Needed: 12,000 pinions a year for the first compound gear of a servo, running at up to 4,700 rpm on a fixed, ground 1.99 mm pin. Heights are from the pinion's lower end, which rubs on a brass bush. A bronze wheel with a 3.5 mm bore sits on the pinion from 0.1 to 1.1 mm and drives it with 27 mN m at stall. The pinion turns a 45-tooth steel wheel of module 0.3, 20° and -0.3 shift, 9.0 mm away, at a reduction of 3:1. That wheel occupies 1.55 to 3.05 mm and is lowered into mesh from above. A separate gear on the same pin starts at 3.5 mm.

Three to one against 45 teeth means 15 teeth here. At stall they carry 27 / 2.25 = 12 N, which is light, but this is a fast gear and its teeth meet three times as often as the wheel's. It is therefore turned from 42CrMo4 bar, hobbed and hardened.

- The shift is +0.3, the opposite of the wheel's, so the centre distance stays at 9.0 mm.
- The teeth run from 1.1 to 3.5 mm, 0.45 mm past the wheel on both sides. The upper tips are chamfered by 0.3 mm, because the wheel arrives from there.
- Below them is a knurled spigot of 3.52 mm for the bronze wheel, 0.02 mm tight. It lies under the 3.93 mm tooth root, so the hob clears it.
- The spigot is 1.1 mm long. Its last 0.1 mm stands out and takes the rubbing on the bush.
- The 2.01 mm bore allows for closing a little when the spigot is pressed in.

The model, in FreeCAD:

```python
"""First pinion."""

from math import acos, cos, pi, radians, sin, tan

import FreeCAD as App
import Part
from FreeCAD import Vector

lead_in = 0.3
stage_2 = (0.3, 15, 45, 0.3)
pressure_angle, backlash = 20, 0.01  # off each gear's teeth: 0.02 a mesh, and with the pins' play 0.5 degrees at the output
face_1 = 1
face_2 = 1.5
spigot_1 = 3.5
press = 0.02
proud = 0.1
wheel_gap = 0.45
pinion_1_l = face_2 + 2 * wheel_gap
edge = 0.15
gear_bore = 2.01


def polar(r, angle):
    return Vector(r * cos(angle), r * sin(angle), 0)


def tip_d(module, teeth, shift):
    return module * (teeth + 2 + 2 * shift)


def pinion_of(stage):
    return stage[0], stage[1], stage[3]


def involute_gear(module, teeth, shift):
    """The outline of a spur gear, with a tooth on +x."""
    angle, pitch_r = radians(pressure_angle), module * teeth / 2
    base_r, tip_r, root_r = pitch_r * cos(angle), tip_d(module, teeth, shift) / 2, pitch_r - module * (1.25 - shift)
    thick = module * (pi / 2 + 2 * shift * tan(angle)) - backlash

    def half(r):
        roll = acos(min(base_r / r, 1))
        return thick / (2 * pitch_r) + tan(angle) - angle - tan(roll) + roll

    def spline(side):
        curve = Part.BSplineCurve()
        curve.interpolate([polar(r, side * half(r)) for r in flank])
        return curve.toShape()

    start_r, step = max(base_r, root_r + 0.25 * module), 2 * pi / teeth
    flank = [start_r + (tip_r - start_r) * f for f in (0, 0.12, 0.35, 0.65, 1)]
    tooth = [
        spline(-1),
        Part.Arc(polar(tip_r, -half(tip_r)), polar(tip_r, 0), polar(tip_r, half(tip_r))).toShape(),
        spline(1),
        Part.Arc(polar(start_r, half(start_r)), polar(root_r, step / 2), polar(start_r, step - half(start_r))).toShape(),
    ]
    outline = [e.rotated(Vector(0, 0, 0), Vector(0, 0, 1), 360 * k / teeth) for k in range(teeth) for e in tooth]
    return Part.Face(Part.Wire(outline))


def turned(points):
    """A body of revolution about z from its (radius, height) outline."""
    # drawn on the -x side, so that the seam falls in a gap between teeth
    outline = [Vector(-r, 0, z) for r, z in points]
    profile = Part.Face(Part.makePolygon(outline + outline[:1]))
    return profile.revolve(Vector(0, 0, 0), Vector(0, 0, 1), 360)


def teeth(gear, z, face, high):
    """A toothed body from z up, with its tips chamfered at the end that slides into mesh."""
    r, top = tip_d(*gear) / 2, z + face
    head = [(r + edge, top - high - edge), (r - high, top)]
    body = involute_gear(*gear).translated(Vector(0, 0, z)).extrude(Vector(0, 0, face))
    return body.common(turned([(0, z), (r + edge, z), *head, (0, top)]))


def bore_with_lead_in(d, bore_l, low, high):
    """A bore from z = 0, with the chamfers of its two ends."""
    r = d / 2
    foot = [(r + low, 0), (r, low)]
    head = [(r, bore_l - high), (r + high, bore_l)]
    return turned([(0, 0), *foot, *head, (0, bore_l)])


stage = stage_2
teeth_l = pinion_1_l
spigot_d = spigot_1
spigot_l = face_1 + proud

spigot = Part.makeCylinder((spigot_d + press) / 2, spigot_l)
spigot = spigot.makeChamfer(edge, [e for e in spigot.Edges if e.CenterOfMass.z < edge])
pinion = spigot.fuse(teeth(pinion_of(stage), spigot_l, teeth_l, lead_in)).removeSplitter()
pinion = pinion.cut(bore_with_lead_in(gear_bore, teeth_l + spigot_l, edge, edge)).removeSplitter()

result = pinion
Part.show(result)
```
